Inside the right belt of a tracked mover, an outer frame plate holds the wheels and rollers and carries off the motor's heat; the belt's inner face is an oval of 53 mm radius round wheel axes at y ±196, z 0. It locates a motor sleeve (68 mm spigot at y -196, six M5 on a 78 mm circle, 170 N·m peak), a 12 mm idler axle travelling from y 178 to 201, and seven 15 mm tube ends with M6 bolts at (±35, -29), (±105, -29), (0, 31) and (±100, 31). Also fixed to it are a tension block (M5 at 161, ±12), a cover (M4 at ±123, ±30.5), handle feet (M4 at ±24 and ±53, 0), a fender (M5 at ±68.5, -26), a skid (five M5, 70 apart, at z -44) and a grommet for a 20 mm hole at (-126, -2). Yearly need: 1,500, for wet outdoor use.

The motor's heat points to aluminium, so this is 10 mm 6061-T6. A laser cuts the outline and windows; a mill then bores, drills and taps it.

The outline is an oval of 49 mm radius, 4 mm inside the belt. The thickness comes from the bolted joints: a 6 mm counterbore sinks each M6 head flush, a 2 mm seat locates the tube's end, and 2 mm remains between them. That thin web is squeezed between head and tube, so it isn't left to bend.

The sleeve's bore is milled to size because it sets the drive's axis. At peak torque its six screws share 170 / 0.039 / 6 = 0.73 kN each. A slot lets the idler travel, and three windows lighten the plate. The M4 and M5 threads run right through, which gives them 10 mm of depth.

The part in build123d (millimetres):

```python
"""Right outer plate. It lies flat: x is the mover's y, y is its height over the wheel axes, and z points outward from the inner face.

The constants for places on the mover give z from the floor, which is AXLE_Z = 70 below those axes."""

import math
from functools import cache
from build123d import *

ENDS = (1, -1)  # front, rear
CLEAR = {3: 3.4, 4: 4.5, 5: 5.5, 6: 6.6, 8: 9}  # clearance holes, ISO 273 medium
LEAD_IN = 0.5
WHEEL_Y, WHEEL_R, BELT_T, LUG_H = 196, 53, 9.5, 7.5
AXLE_Z = WHEEL_R + BELT_T + LUG_H
GROMMET_Y, GROMMET_Z, GROMMET_D = -126, 68, 20  # for a motor's leads
TAB_SCREW = (68.5, 44)
OUTER_T = 10
PILOT_D = 12
TAKE_UP = (-18, 5)
OUTER_R, OUTER_WINDOWS = 49, ((-86, 70, 44, 26), (86, 70, 44, 26), (141, 74, 18, 56))  # y, z, length and height of each window
ROLLER_R, ROLLER_PITCH, ROLLERS = 24, 70, 4
ROLLER_Z = AXLE_Z - WHEEL_R + ROLLER_R
ROLLER_YS = [(k - (ROLLERS - 1) / 2) * ROLLER_PITCH for k in range(ROLLERS)]
TIE_YS, TIE_Z = (-100, 0, 100), 101
TUBES = [(y, ROLLER_Z) for y in ROLLER_YS] + [(y, TIE_Z) for y in TIE_YS]
SKID_SCREW_Z = 26
COVER_SCREW = (123, 30.5)  # from the cover's middle; flat wafer heads, because the formed sheet is too thin to countersink
HANDLE_SPAN = 77
FOOT_SCREWS = 29
ROLLER_BEARING = (15, 32, 9)
TUBE_SEAT = 2
TUBE_PLAY = 0.2
FRAME_BOLT = 6
BOLT_SEAT = (11, 6)  # counterbore for their heads
BLOCK_BACK = 35
BLOCK_SCREWS = 24
SLEEVE_SPIGOT = (68, 3)
FLANGE_PCD = 78
SIX = range(30, 360, 60)


def turned(profile):
    """A solid of revolution about z through corners (radius, z)."""
    with BuildPart() as part:
        with BuildSketch(Plane.XZ):
            Polygon(*profile, align=None)
        revolve(axis=Axis.Z)
    return part.part


def bar(d, low, high):
    """A plain round bar on the z axis."""
    return Solid.make_cylinder(d / 2, high - low, Plane.XY.offset(low))


def lead_in(d, size=LEAD_IN):
    """The countersink at the mouth of a hole that goes down from z = 0."""
    return turned([(0, 0), (0, -size), (d / 2, -size), (d / 2 + size, 0)])


def polar(radius, degrees):
    return radius * math.cos(math.radians(degrees)), radius * math.sin(math.radians(degrees))


def row(count, pitch, middle=0):
    return [middle + (k - (count - 1) / 2) * pitch for k in range(count)]


FOOT_SCREW_YS = [e * HANDLE_SPAN / 2 + f * FOOT_SCREWS / 2 for e in ENDS for f in ENDS]
COVER_SCREW_AT = [(e * COVER_SCREW[0], f * COVER_SCREW[1]) for e in ENDS for f in ENDS]
TAB_SCREW_AT = [(e * TAB_SCREW[0], TAB_SCREW[1] - AXLE_Z) for e in ENDS]


def on_plate(side, places):
    """Places (y, z from the floor) on the mover, as a frame plate on its right (1) or left (-1) side has them."""
    return [(side * y, z - AXLE_Z) for y, z in places]


BLOCK_SCREW_AT = [(WHEEL_Y - BLOCK_BACK, AXLE_Z + f * BLOCK_SCREWS / 2) for f in ENDS]
SLOT_AT, SLOT_L = (WHEEL_Y + sum(TAKE_UP) / 2, AXLE_Z), TAKE_UP[1] - TAKE_UP[0]
SKID_SCREW_AT = [(y, SKID_SCREW_Z - AXLE_Z) for y in row(ROLLERS + 1, ROLLER_PITCH)]


def outer_holes(side):
    """The outer plate's drilled holes by kind."""
    return {"bolt": on_plate(side, TUBES),
            "clear": on_plate(side, BLOCK_SCREW_AT + [(u - WHEEL_Y, v + AXLE_Z) for u, v in (polar(FLANGE_PCD / 2, a) for a in SIX)]), "skid": SKID_SCREW_AT,
            "M4": COVER_SCREW_AT + [(y, 0) for y in FOOT_SCREW_YS], "M5": TAB_SCREW_AT}


def outer_blank(side, stock=0):
    """The outer plate's cut outline; stock is what its bore for the motor sleeve keeps for the mill."""
    with BuildSketch() as blank:
        SlotCenterToCenter(2 * WHEEL_Y, 2 * OUTER_R)
        with Locations(*on_plate(side, [(-WHEEL_Y, AXLE_Z)])):
            Circle(SLEEVE_SPIGOT[0] / 2 - stock, mode=Mode.SUBTRACT)
        with Locations(*on_plate(side, [SLOT_AT])):
            SlotCenterToCenter(SLOT_L, PILOT_D + 0.2, mode=Mode.SUBTRACT)
        with Locations(*on_plate(side, [(GROMMET_Y, GROMMET_Z)])):
            Circle(GROMMET_D / 2, mode=Mode.SUBTRACT)
        for y, z, length, height in OUTER_WINDOWS:
            with Locations(*on_plate(side, [(y, z)])):
                RectangleRounded(length, height, 8, mode=Mode.SUBTRACT)
    return blank.face()


@cache
def make_right_outer_plate():
    blank, holes = outer_blank(1), outer_holes(1)
    seat = bar(ROLLER_BEARING[0] + TUBE_PLAY, -TUBE_SEAT, 0) + lead_in(ROLLER_BEARING[0] + TUBE_PLAY)  # for a tube's end
    with BuildPart() as plate:
        extrude(blank, amount=OUTER_T)
        with Locations(Pos(0, 0, OUTER_T)):
            with Locations(*holes["bolt"]):
                CounterBoreHole(CLEAR[FRAME_BOLT] / 2, BOLT_SEAT[0] / 2, BOLT_SEAT[1])
            for kind, d in (("clear", CLEAR[5]), ("skid", CLEAR[5]), ("M4", 4), ("M5", 5)):
                with Locations(*holes[kind]):
                    Hole(d / 2)
        add([Pos(at) * Rot(180, 0, 0) * seat for at in holes["bolt"]], mode=Mode.SUBTRACT)
    return plate.part


result = make_right_outer_plate()
```
